- Large gear of a quadcopter's rotor; it turns the shaft and passes the rotor's lift to a washer.
- Datum: upper face of the shaft's head, z up.
- Shaft: head 3.2 mm across below z = 0; knurled seat 2.1 mm across up to z = 5.5, then 1.96 mm.
- Washer: 5 mm across, resting on the wheel at z = 6.45.
- Pinion: module 0.3, 10 teeth, 20°, profile shift +0.3, from z = 3 to 6, centres 11.45 mm apart. The ratio is 6.6 to 1.
- Centres may stray by 0.1 mm, in dry or damp rooms.
- A fixed guard surrounds the wheel at a radius of 10.7 mm.
- Torque 7.3 mN m at peak; lift 0.5 N; up to 4,780 rpm.
- Four per craft: 400,000 a year.

Damp air settles the material. A nylon wheel 20 mm across would swell into the pinion, while acetal keeps its size. The 66 teeth are also thinned by 0.06 mm, so that the mesh stays free when the centres stray.

The tooth load is only 7.3 / 9.9 = 0.74 N, so the face is 1.6 mm wide, in the middle of the pinion's length. With a shift of -0.3 the tips reach 10.1 mm and clear the guard by 0.6 mm.

Inside the rim the web thins to 0.9 mm and has six 4 mm holes, which save weight on the rotor.

The boss is 4.8 mm across and fills the whole 6.45 mm from head to washer, so it carries the lift and gives the press fit its length. Its bore is 2.02 mm, 0.08 mm under the knurl. All teeth lie in one half of the injection mould. The gate sits on the boss's lower end, in the ring 0.7 mm wide that the shaft's head leaves free, away from the faces that meet head and washer.

CAD program (CadQuery, mm):

```python
"""Gear wheel. Here z counts from the floor under the craft; the brief's datum, the upper face of the shaft's head, lies at z = 22.5."""

import math
import cadquery as cq

PRESS = 0.08
LEAD_IN = 0.3
MODULE = 0.3
WHEEL_TEETH = 66
SHIFT = 0.3
TOOTH_PLAY = 0.06
WHEEL_Z, WHEEL_T, WHEEL_WEB, WHEEL_BOSS_D, WHEEL_RIM_D = 26.2, 1.6, 0.9, 4.8, 16.6
WHEEL_HOLES, WHEEL_HOLE_D, WHEEL_HOLE_R = 6, 4, 5.3
POD_Z = 30
SHAFT_Z = 22.5
SEAT_D = 2.1
FLANGE_T = 0.5
END_PLAY = 0.5  # the rotor's play along its axis; the parts that set it stray by 0.35 at worst, and the pinion is 0.7 wider than the wheel each way
WASHER = (2.2, 5, 0.3)  # ISO 7089 M2
GEAR_BUSH_Z = POD_Z - FLANGE_T - END_PLAY / 2 - WASHER[2]


def lean(angle):
    return math.tan(math.radians(angle))


def turned(x, y, angle):
    c, s = math.cos(math.radians(angle)), math.sin(math.radians(angle))
    return x * c - y * s, x * s + y * c


def turned_body(*profile):
    """The profile of (radius, height) points, revolved about z."""
    return cq.Workplane("XZ").polyline(profile).close().revolve(360, (0, 0, 0), (0, 1, 0))


def seat(d, z, depth, lead=LEAD_IN):
    """A bore from level z with a lead-in; it goes down if depth is negative."""
    way = math.copysign(1, depth)
    return turned_body((0, z), (d / 2 + lead, z), (d / 2, z + way * lead), (d / 2, z + depth), (0, z + depth))


def gear_outline(teeth, shift, z, play=0):
    """Involute teeth of 20 degrees at level z, thinned by play, the first one along +x."""
    pitch = MODULE * teeth / 2
    base, root, tip = pitch * math.cos(math.radians(20)), pitch + MODULE * (shift - 1.25), pitch + MODULE * (shift + 1)

    def involute(r):
        a = math.acos(base / r)
        return math.tan(a) - a

    def half(r):
        return math.degrees((math.pi / 2 + 2 * shift * lean(20) - play / MODULE) / teeth + involute(pitch) - involute(r))

    def at(r, side, k):
        return turned(r, 0, 360 * k / teeth + side * half(r))

    middle = (root + tip) / 2
    outline = cq.Workplane("XY", origin=(0, 0, z)).moveTo(*at(root, -1, 0))
    for k in range(teeth):
        outline = (
            outline.threePointArc(at(middle, -1, k), at(tip, -1, k))
            .lineTo(*at(tip, 1, k))
            .threePointArc(at(middle, 1, k), at(root, 1, k))
            .lineTo(*at(root, -1, (k + 1) % teeth))
        )
    return outline.close()


def make_gear_wheel():
    teeth, recess = gear_outline(WHEEL_TEETH, -SHIFT, WHEEL_Z, TOOTH_PLAY), (WHEEL_T - WHEEL_WEB) / 2
    bore = seat(SEAT_D - PRESS, SHAFT_Z, GEAR_BUSH_Z - SHAFT_Z)
    wheel = teeth.extrude(WHEEL_T)
    for z in (WHEEL_Z, WHEEL_Z + WHEEL_T - recess):
        wheel = wheel.cut(cq.Workplane("XY", origin=(0, 0, z)).circle(WHEEL_RIM_D / 2).extrude(recess))
    holes = (
        cq.Workplane("XY", origin=(0, 0, WHEEL_Z))
        .polarArray(WHEEL_HOLE_R, 0, 360, WHEEL_HOLES)
        .circle(WHEEL_HOLE_D / 2)
        .extrude(WHEEL_T)
    )
    boss = turned_body(
        (0, SHAFT_Z),
        (WHEEL_BOSS_D / 2 - 0.1, SHAFT_Z),
        (WHEEL_BOSS_D / 2, WHEEL_Z + recess),
        (WHEEL_BOSS_D / 2, GEAR_BUSH_Z),
        (0, GEAR_BUSH_Z),
    )
    return wheel.cut(holes).union(boss).cut(bore)


result = make_gear_wheel()
```
